Inside a field robot's wheel unit a small chain pinion turns beside an upright plate, and fingers, leads and stones must be kept out of it. The guard is made of two identical halves, 80 halves a year, that meet in the upright plane through the pinion's axis; one half must slide out sideways when the chain is changed. Measured from the plate's face, the chain runs 17 mm out and the pinion's end screw reaches 47.4 mm, while a fixed bearing housing begins at 57 mm. The chain spreads to 25 mm either side of the axis and leaves downward. Decks above and below are 134 mm apart. The plate has M4 threads 48 mm to each side of the axis, 30 mm above and below it. Grease and damp are present.

The guard carries no load but must fit a 9.6 mm gap between a turning screw head and a fixed housing. A 3 mm wall of printed PA12 does that: the half reaches 53 mm from the plate, leaving 2.6 mm inside and 4 mm outside. Nylon stands grease, and printing needs no mould.

Seen from above, each half is an angle: a front wall, and a side wall 40 mm from the axis, well clear of the chain. A tab turned outward along the plate takes two M4 screws, which can be reached with the guard in place.

Each half stops 0.2 mm short of the middle plane, so the two never force each other apart. At 132 mm tall it has 2 mm to spare between the decks and can slide out sideways. Top and bottom stay open, since the decks cover them and the chain has to leave.

CAD program (CadQuery, mm):

```python
"""Chain guard. One half; the one toward the robot's middle slides out between the decks when the chain is changed."""

import cadquery as cq

POD_H = 134
COVER_WALL = 3
HOOD_W, HOOD_L, HOOD_HOLES = 53, 80, (96, 60)  # guards the chain's pinion
CLEAR = {3: 3.4, 4: 4.5, 5: 5.5, 6: 6.6, 8: 9, 10: 11}


def corner(x, y):
    return cq.selectors.NearestToPointSelector((x, y, 0))


side, tab = HOOD_L / 2, HOOD_HOLES[0] / 2 + 7
guard = (
    cq.Workplane("XY")
    .polyline([
        (HOOD_W, 0.2), (HOOD_W, side), (COVER_WALL, side), (COVER_WALL, tab), (0, tab), (0, side - COVER_WALL),
        (HOOD_W - COVER_WALL, side - COVER_WALL), (HOOD_W - COVER_WALL, 0.2),
    ])
    .close()
    .extrude(POD_H / 2 - 1, both=True)
    .edges(corner(HOOD_W, side)).fillet(8)
    .edges(corner(COVER_WALL, side)).fillet(1)
    .edges(corner(HOOD_W - COVER_WALL, side - COVER_WALL)).fillet(5)
)
holes = (
    cq.Workplane("YZ")
    .pushPoints([(HOOD_HOLES[0] / 2, j * HOOD_HOLES[1] / 2) for j in (-1, 1)])
    .circle(CLEAR[4] / 2)
    .extrude(COVER_WALL)
)

result = guard.cut(holes)
```
